This is a single-use box with an attached lid that carries one tissue sample through a histology lab; its base then backs the wax block.

- Sample: up to 25 x 20 x 4 mm. Hold back pieces of 1.2 mm and up, with a quarter of the area above and below open.
- Base outline: 40 x 28 mm, to sit on a base mould's ledge. With the lid gone, clamp jaws opening to 41 mm press its ends with 50 N.
- Front: a face at 45 degrees for 20 x 4 mm of print.
- Closed: at most 45 mm long and 8 mm thick.
- Lid: shuts with 25 N or less, opens with 10 N, holds 5 N from inside, even with a broken hinge; comes off by hand.
- Formalin, alcohol, xylene, wax at 60 °C; cold plate at -10 °C.
- 10 million a year, 4 g at most, from a two-half tool without slides; no assembly.

Xylene and hot wax point to acetal, and the ban on assembly to one injection moulding, made lying open. Acetal won't hinge for long: the 0.25 mm web, 0.6 mm long, is strained 0.25 x π / 1.2 = 65% when folded. So the lid locks at both ends without it.

At the rear, two hooks put their toes about 0.65 mm under the ceilings of pockets cored from below. At the front, a barb catches 0.3 mm under a 0.7 mm deck. Its blade is too short to bend, so it springs by twisting a strip of the lid's edge in front of a window. That window, and one under each toe, let the mould form the catches without slides.

The floor is 1 mm thick and the base 6 mm high, which leaves 5 mm for the sample. Slots narrowing to 0.9 mm open 34% of the floor. The 45-degree front is hollow underneath, because a solid wedge would sink. Latch forces and the clamp's thrust on the foot are to be tested.

The part in CadQuery (millimetres):

```python
"""Cassette."""

import cadquery as cq
from math import radians, tan

DRAFT, SHUT_OFF = 1, 3  # degrees: on walls, and where steel shuts on steel
LEAN, SHUT_LEAN = tan(radians(DRAFT)), tan(radians(SHUT_OFF))
LENGTH, WIDTH, HEIGHT = 40, 28, 6
WALL, REAR_WALL, FLOOR = 1, 1.5, 1
SLOPE_RUN = 4.5  # writing face at 45 degrees, as cassette printers take it
NOSE_R, REAR_R, BOTTOM_R, TOP_R = 0.8, 0.5, 0.4, 0.25
CHAMBER_FRONT, CHAMBER_REAR = 7, LENGTH - REAR_WALL
FRONT_WALL, LEAD_IN = 0.8, 0.7  # upright wall between chamber and hollow, and the depth of the bevel at its top
DECK, SLOPE_WALL = 0.7, 0.9  # walls over the hollow under the writing face
RELIEF_DEPTH, RELIEF_HEIGHT = 0.8, 4.4  # rear corners, set back under the top edge
RELIEF_WIDTH = 1.8
SLOT, CENTRE_RIB, SIDE_RIB, BAR_R = 1, 1.8, 0.9, 0.25
FLOOR_GRID_Y, FLOOR_PITCH, FLOOR_CROSSBAR = 22.8, 1.95, 2
FLOOR_ROWS = 7  # in each field
LID_ROWS, LID_PITCH, LID_CROSSBAR = 8, 1.8, 1.6
BRIDGE_WIDTH, BRIDGE_LENGTH = 9.5, 1.8
BRIDGE, BRIDGE_LAND = 0.5, 1.4  # thickness of the bridge, and its flat between the two blended roots
WEB, WEB_LAND, WEB_R = 0.25, 0.6, 0.25  # break-away web, short so that it folds tightly and the toes meet their pockets
HINGE_Y = LENGTH + BRIDGE_LENGTH / 2
LID_LENGTH, LID, LID_CORNER_R, LID_EDGE_R = 35, 1, 0.5, 0.3
LID_START = LENGTH + BRIDGE_LENGTH
LID_END, LID_Z = LID_START + LID_LENGTH, HEIGHT - LID
RIM, RIM_HEIGHT, RIM_R, RIM_PLAY = 0.9, 1.6, 0.25, 0.3
RIM_WIDTH = WIDTH - 2 * (WALL + RIM_PLAY)
RIM_LENGTH = 2 * ((LID_ROWS - 1) * LID_PITCH + SLOT + RIM) + LID_CROSSBAR
RIM_START = LID_START + REAR_WALL + RIM_PLAY
LID_GRID_Y = RIM_START + RIM_LENGTH / 2
TAB_WIDTH, TAB_LENGTH, TAB_R, TAB_ROOT_R = 4.4, 3.8, 1.6, 1.2
PAD_LENGTH, PAD_HEIGHT = 2.7, 0.3
TAB_X, TAB_END = (TAB_WIDTH - WIDTH) / 2, LID_END + TAB_LENGTH
HOOK_X, HOOK_WIDTH, HOOK_HEIGHT, HEEL_R = 9, 4.3, 4.5, 1.3
TOE, TOE_ROOT, TOE_TIP, TOE_R = 0.9, 3.3, 3.9, 0.25
POCKET_WIDTH, POCKET_TOP, GUARD_DEPTH, GUARD, SILL_TOP = 4.8, 2.7, 1.2, 0.6, 1.5
POCKET_DEPTH = 0.8
LATCH_X, LATCH_WIDTH, LATCH_HEIGHT, BLADE, LATCH_R = -3, 6, 1.7, 0.8, 0.4
WINDOW, WINDOW_WIDTH, ROOT_R = 1.1, 7.4, 0.35  # the blade springs by twisting the strip in front of the window
BARB, ENTRY_ANGLE, RETURN_ANGLE = 0.4, 20, 55  # reach, and its two faces from the pull
LATCH_SLOT_WIDTH, LATCH_SLOT, NOTCH_DEPTH, LEDGE_R = 8.4, 1.6, 0.6, 0.5
LATCH_PLAY, STOP_PLAY = 0.1, 0.05  # blade to ledge, and rim to front wall
BLADE_Y = LID_END - BLADE
LEDGE_Y = 2 * HINGE_Y - BLADE_Y + LATCH_PLAY
STOP_Y = 2 * HINGE_Y - RIM_START - RIM_LENGTH - STOP_PLAY  # the front wall backs the rim, so a loose lid can't slide off the ledge
BARB_ROOT = DECK - LATCH_PLAY / tan(radians(RETURN_ANGLE))  # shut, the return face just touches the ledge
BARB_TIP = BARB_ROOT + BARB / tan(radians(RETURN_ANGLE))
MARK_DEPTH = 0.05
MARK_D, BRIDGE_MARK_D, BRIDGE_MARK_Y = 1.7, 3.8, 41.3
MARK_X, DECK_MARK_Y, LID_MARK_Y, FLOOR_MARK_X, FLOOR_MARK_STEP = 9.4, 5.8, 75.6, 6.6, 7.5
TOE_LINE = [(RIM_START + LID * LEAN, LID_Z), (RIM_START - TOE_ROOT * LEAN, HEIGHT + TOE_ROOT), (RIM_START - TOE, HEIGHT + TOE_TIP)]
BARB_LINE = [(BLADE_Y + (LID + BARB_ROOT) * LEAN, LID_Z), (BLADE_Y, HEIGHT + BARB_ROOT), (BLADE_Y - BARB, HEIGHT + BARB_TIP)]


def level(z):
    return cq.Workplane("XY", origin=(0, 0, z))


def outline(*points):
    """A closed polygon through the points."""
    return cq.Sketch().polygon([*points, points[0]])


def nearest(x, y, z=0):
    return cq.selectors.NearestToPointSelector((x, y, z))


def block(width, y0, y1, z0, z1, angle=DRAFT):
    """A block whose sides lean in from z0 toward z1."""
    plane = cq.Plane((0, (y0 + y1) / 2, z0), (1, 0, 0), (0, 0, z1 - z0))
    return cq.Workplane(plane).rect(width, y1 - y0).extrude(abs(z1 - z0), taper=angle)


def behind_slope(inset=0):
    """All the room behind the writing face, or behind a plane inset from it."""
    plane = cq.Plane((0, SLOPE_RUN, HEIGHT), (1, 0, 0), (0, 1, -1))
    return cq.Workplane(plane).workplane(offset=inset).rect(4 * LENGTH, 4 * LENGTH).extrude(2 * LENGTH)


def chamber():
    """The room for the sample."""
    return (
        cq.Workplane("YZ", origin=(-WIDTH / 2, 0, 0))
        .polyline([
            (CHAMBER_FRONT, HEIGHT),
            (STOP_Y + LEAD_IN * LEAN, HEIGHT - LEAD_IN),
            (STOP_Y + HEIGHT * LEAN, 0),
            (LENGTH, 0),
            (LENGTH, HEIGHT),
        ])
        .close()
        .extrude(WIDTH)
        .intersect(block(WIDTH - 2 * WALL, 0, CHAMBER_REAR, HEIGHT, FLOOR))
    )


def hollow():
    """The room under the writing face and the deck, open below."""
    return (
        block(WIDTH - 2 * WALL, WALL, STOP_Y + HEIGHT * LEAN - FRONT_WALL, 0, HEIGHT - DECK)
        .intersect(behind_slope(SLOPE_WALL))
        .faces(">Z").edges(">Y").fillet(TOP_R)  # root of the ledge
    )


def reliefs():
    """The steps in the two rear corners."""
    y = LENGTH - RELIEF_DEPTH
    return (
        cq.Workplane("YZ", origin=(-WIDTH / 2, 0, 0))
        .polyline([
            (y - RELIEF_HEIGHT * LEAN, 0),
            (LENGTH, 0),
            (LENGTH, RELIEF_HEIGHT + RELIEF_DEPTH),
            (y, RELIEF_HEIGHT),
        ])
        .close()
        .extrude(WIDTH)
        .cut(block(WIDTH - 2 * RELIEF_WIDTH, 0, LENGTH + 1, HEIGHT, 0))
    )


def slots(z, depth, y, width, rows, pitch, crossbar):
    """The slots of one grid, centred on y and sunk from z; their mouths round the bars between them."""
    length = (width - CENTRE_RIB) / 4 - SIDE_RIB / 2
    foot, reach = SLOT / 2 - depth * SHUT_LEAN, SLOT / 2 + BAR_R
    slot = (
        cq.Workplane("YZ", origin=(-length, y, z))
        .polyline([
            (-foot, -depth), (foot, -depth), (SLOT / 2, 0), (pitch / 2, 0),
            (pitch / 2, depth), (-pitch / 2, depth), (-pitch / 2, 0), (-SLOT / 2, 0),
        ])
        .close()
        .extrude(2 * length)
        .edges("|X")
        .edges(cq.selectors.BoxSelector((-length, y - reach, z - BAR_R), (length, y + reach, z + BAR_R)))
        .fillet(BAR_R)
        .intersect(block(length, y - pitch, y + pitch, z, z - depth, SHUT_OFF))
        .solids()
    )
    field = cq.Workplane().rarray(length + SIDE_RIB, pitch, 2, rows).eachpoint(slot.val())
    return (
        cq.Workplane()
        .rarray((width + CENTRE_RIB) / 2, (rows - 1) * pitch + SLOT + crossbar, 2, 2)
        .eachpoint(cq.Compound.makeCompound(field.vals()))
    )


def floor_slots():
    width = WIDTH - 2 * (WALL + (HEIGHT - FLOOR) * LEAN)
    return slots(FLOOR, FLOOR, FLOOR_GRID_Y, width, FLOOR_ROWS, FLOOR_PITCH, FLOOR_CROSSBAR)


def lid_slots():
    return slots(HEIGHT, LID, LID_GRID_Y, RIM_WIDTH - 2 * RIM, LID_ROWS, LID_PITCH, LID_CROSSBAR)


def latch_slot():
    """The slot through the deck, and the notch that leads from it into the writing face."""
    return (
        block(LATCH_SLOT_WIDTH, LEDGE_Y - LATCH_SLOT, LEDGE_Y, HEIGHT, HEIGHT - NOTCH_DEPTH - SLOPE_WALL)
        .union(block(LATCH_SLOT_WIDTH, 0, LEDGE_Y, HEIGHT, HEIGHT - NOTCH_DEPTH))
        .translate((LATCH_X, 0, 0))
    )


def pockets():
    """The two pockets for the toes, cored from below."""
    pocket = block(POCKET_WIDTH, CHAMBER_REAR - GUARD_DEPTH + GUARD, CHAMBER_REAR + POCKET_DEPTH, 0, POCKET_TOP)
    return cq.Workplane().pushPoints([(-HOOK_X, 0), (HOOK_X, 0)]).eachpoint(pocket.val())


def guards():
    """Two posts and a sill in front of each pocket: they guide the hook and keep the sample out."""
    front = CHAMBER_REAR - GUARD_DEPTH
    guard = (
        block(POCKET_WIDTH + 2 * GUARD, front, CHAMBER_REAR + POCKET_DEPTH, FLOOR, POCKET_TOP)
        .cut(block(POCKET_WIDTH, 0, CHAMBER_REAR, POCKET_TOP, SILL_TOP))
    )
    return cq.Workplane().pushPoints([(-HOOK_X, 0), (HOOK_X, 0)]).eachpoint(guard.val())


def rim():
    """The frame on the lid that nests in the chamber."""
    crest, top = RIM - RIM_HEIGHT * LEAN, HEIGHT + RIM_HEIGHT
    frame = cq.Sketch().rect(RIM_WIDTH, RIM_LENGTH).vertices().fillet(LID_CORNER_R).reset()
    foot = cq.Workplane("XY", origin=(0, LID_GRID_Y, LID_Z)).placeSketch(frame).extrude(LID)
    return (
        cq.Workplane("XY", origin=(0, LID_GRID_Y, HEIGHT))
        .placeSketch(frame)
        .extrude(RIM_HEIGHT, taper=DRAFT)
        .union(foot)
        .cut(block(RIM_WIDTH - 2 * crest, RIM_START + crest, RIM_START + RIM_LENGTH - crest, top, HEIGHT))
        .cut(block(RIM_WIDTH - 2 * RIM, RIM_START + RIM, RIM_START + RIM_LENGTH - RIM, HEIGHT, LID_Z, SHUT_OFF))
        .faces(">Z").edges().fillet(RIM_R)
    )


def prongs(rear, front):
    """Two side profiles, set at the rear hooks and the latch, with flanks that lean in from the lid's outer face."""
    parts = cq.Workplane()
    for profile, x, width in ((rear, -HOOK_X, HOOK_WIDTH), (rear, HOOK_X, HOOK_WIDTH), (front, LATCH_X, LATCH_WIDTH)):
        flanks = block(width, LENGTH, TAB_END, LID_Z, HEIGHT + HOOK_HEIGHT, SHUT_OFF).translate((x, 0, 0))
        prong = cq.Workplane("YZ", origin=(x - width, 0, 0)).placeSketch(profile).extrude(2 * width).intersect(flanks)
        parts = parts.union(prong)
    return parts


def hooks():
    """Two rear hooks and the front latch."""
    back, top = RIM_START + RIM, HEIGHT + HOOK_HEIGHT
    heel, toe = (back - HOOK_HEIGHT * LEAN, top), (RIM_START - TOE + (HOOK_HEIGHT - TOE_TIP) * LEAN, top)
    rear = (
        outline(*TOE_LINE[:0:-1], (RIM_START, HEIGHT), (back, HEIGHT), heel, toe)
        .vertices(nearest(*heel)).fillet(HEEL_R).reset()
        .vertices(nearest(*toe)).fillet(TOE_R).reset()
    )
    top, ramp = HEIGHT + LATCH_HEIGHT, (LATCH_HEIGHT - BARB_TIP) * tan(radians(ENTRY_ANGLE))
    front = (
        outline(*BARB_LINE[:0:-1], (BLADE_Y + BARB_ROOT * LEAN, HEIGHT), (LID_END, HEIGHT),
                (LID_END - LATCH_HEIGHT * LEAN, top), (BLADE_Y - BARB + ramp, top))
        .vertices(">Y").fillet(LATCH_R).reset()
    )
    return prongs(rear, front)


def windows():
    """The windows in the lid through which the mould forms toes and barb."""
    rear = outline(*TOE_LINE, (RIM_START - TOE - (LID + TOE_TIP) * SHUT_LEAN, LID_Z))
    front = outline(*BARB_LINE, (BLADE_Y - WINDOW + (LID + BARB_TIP) * SHUT_LEAN, HEIGHT + BARB_TIP), (BLADE_Y - WINDOW, LID_Z))
    return prongs(rear, front)


def marks():
    """The shallow round marks that the mould leaves on deck, lid, bridge and floor."""
    upper = (
        level(HEIGHT)
        .pushPoints([(x, y) for x in (-MARK_X, MARK_X) for y in (DECK_MARK_Y, LID_MARK_Y)])
        .circle(MARK_D / 2)
        .pushPoints([(0, BRIDGE_MARK_Y)])
        .circle(BRIDGE_MARK_D / 2)
        .extrude(-MARK_DEPTH)
    )
    lower = (
        cq.Workplane("XY", origin=(0, FLOOR_GRID_Y, FLOOR))
        .pushPoints([(-FLOOR_MARK_X, 0), (FLOOR_MARK_X, 0), (0, -FLOOR_MARK_STEP), (0, FLOOR_MARK_STEP)])
        .circle(MARK_D / 2)
        .extrude(-MARK_DEPTH)
    )
    return upper.union(lower)


def base():
    tray = (
        block(WIDTH, 0, LENGTH, HEIGHT, 0)
        .intersect(behind_slope())
        .edges().filter(lambda e: e.Center().y < SLOPE_RUN - 1 and e.Center().z > BOTTOM_R).fillet(NOSE_R)
        .edges().filter(lambda e: e.Center().y > CHAMBER_REAR and FLOOR < e.Center().z < LID_Z).fillet(REAR_R)
        .faces(">Z").edges().fillet(TOP_R)
        .faces("<Z").edges().fillet(BOTTOM_R)
        .cut(reliefs())
        .cut(chamber())
        .cut(hollow())
    )
    mouth = tray.faces(">Z").val().innerWires()[0]
    return (
        tray.newObject(mouth.Edges()).fillet(TOP_R)
        .union(guards())
        .cut(pockets())
        .cut(latch_slot())
        .cut(floor_slots())
        .edges(nearest(LATCH_X, LEDGE_Y, HEIGHT)).fillet(LEDGE_R)  # lead-in for the barb
    )


def lid():
    # Plate with the lift tab
    side, tab_side = WIDTH / 2, TAB_X + TAB_WIDTH / 2
    plate = (
        outline((-side, LID_START), (side, LID_START), (side, LID_END),
                (tab_side, LID_END), (tab_side, TAB_END), (-side, TAB_END))
        .vertices(">Y").fillet(TAB_R).reset()
        .vertices(nearest(tab_side, LID_END)).fillet(TAB_ROOT_R).reset()
        .vertices("<Y or >X").fillet(LID_CORNER_R).reset()
    )
    cover = (
        level(HEIGHT)
        .placeSketch(plate)
        .extrude(LID, taper=DRAFT)
        .mirror("XY", (0, 0, HEIGHT))
        .faces("<Z").edges().fillet(LID_EDGE_R)
    )

    # Finger pad on the tab
    pad = cq.Sketch().rect(TAB_WIDTH, PAD_LENGTH).vertices(">Y").fillet(TAB_R).reset()
    cover = cover.union(
        cq.Workplane("XY", origin=(TAB_X, TAB_END - PAD_LENGTH / 2, HEIGHT))
        .placeSketch(pad)
        .extrude(PAD_HEIGHT, taper=SHUT_OFF)
    )

    # Grid, rim and hooks
    cover = cover.cut(lid_slots()).union(rim()).union(hooks()).cut(windows())

    # Round ends of the latch window and round roots of the blade, where the strip twists
    window_length = WINDOW + LID * SHUT_LEAN
    window = cq.Sketch().rect(WINDOW_WIDTH, window_length).vertices().fillet(ROOT_R).reset()
    return (
        cover.cut(
            cq.Workplane("XY", origin=(LATCH_X, BARB_LINE[0][0] - window_length / 2, LID_Z))
            .placeSketch(window)
            .extrude(LID, taper=DRAFT)
        )
        .edges("|Y")
        .edges(cq.selectors.BoxSelector(
            (LATCH_X - LATCH_WIDTH / 2, BLADE_Y, HEIGHT - ROOT_R),
            (LATCH_X + LATCH_WIDTH / 2, LID_END, HEIGHT + ROOT_R),
        ))
        .fillet(ROOT_R)
    )


# Bridge with its break-away web
bridge = (
    cq.Workplane("YZ", origin=(-BRIDGE_WIDTH / 2, HINGE_Y, HEIGHT))
    .moveTo(0, -(BRIDGE + WEB_R) / 2)
    .rect(BRIDGE_LENGTH + WALL, BRIDGE + WEB_R)
    .extrude(BRIDGE_WIDTH)
)
for thickness, land in ((BRIDGE, BRIDGE_LAND), (WEB, WEB_LAND)):
    bridge = bridge.moveTo(0, -thickness - WEB_R).slot2D(land + 2 * WEB_R, 2 * WEB_R).cutThruAll()

result = base().union(lid()).union(bridge).cut(marks())
```
